Every welding cell needs a plate with its type, serial number and supply data, 200 a year. It goes on the painted steel floor plate of the robot's pedestal, where it stays with the machine if the arm is exchanged. Measured from the column's axis, the free area runs from 130 to 280 mm to the robot's left and from 60 to 200 mm forward. Beyond that are the column, a rib and an anchor bolt. To the robot's right, a spare anchor hole takes up the same place. The floor plate must not be drilled for it. Expect shoes, brooms, dust and the odd spark. Nobody should catch a finger or a cloth on it. The data differ from cell to cell and are put on last.

The plate carries no load, so it can be thin: 0.91 mm aluminium 5052, which does not rust where sparks or shoes scratch the paint. At 80 by 52 mm it fits the free area with room to set it straight by eye.

It is glued, since the floor plate may not be drilled, and so it needs no holes. A thin plate lying flat also gives a shoe or broom little edge to lift.

The outline is laser-cut with 3 mm corner radii, and tumbling takes off the burr, so nothing catches. Black paint gives an even ground for the data, which are added for each cell.

The part in CadQuery (millimetres):

```python
"""Name plate. The origin is the middle of its glued underside, not the column's axis; x to the robot's left, y to its rear, z up."""

import cadquery as cq

NAME_PLATE = (80, 52, 0.91)

result = (
    cq.Workplane("XY")
    .box(*NAME_PLATE, centered=(True, True, False))
    .edges("|Z")
    .fillet(3)
)
```
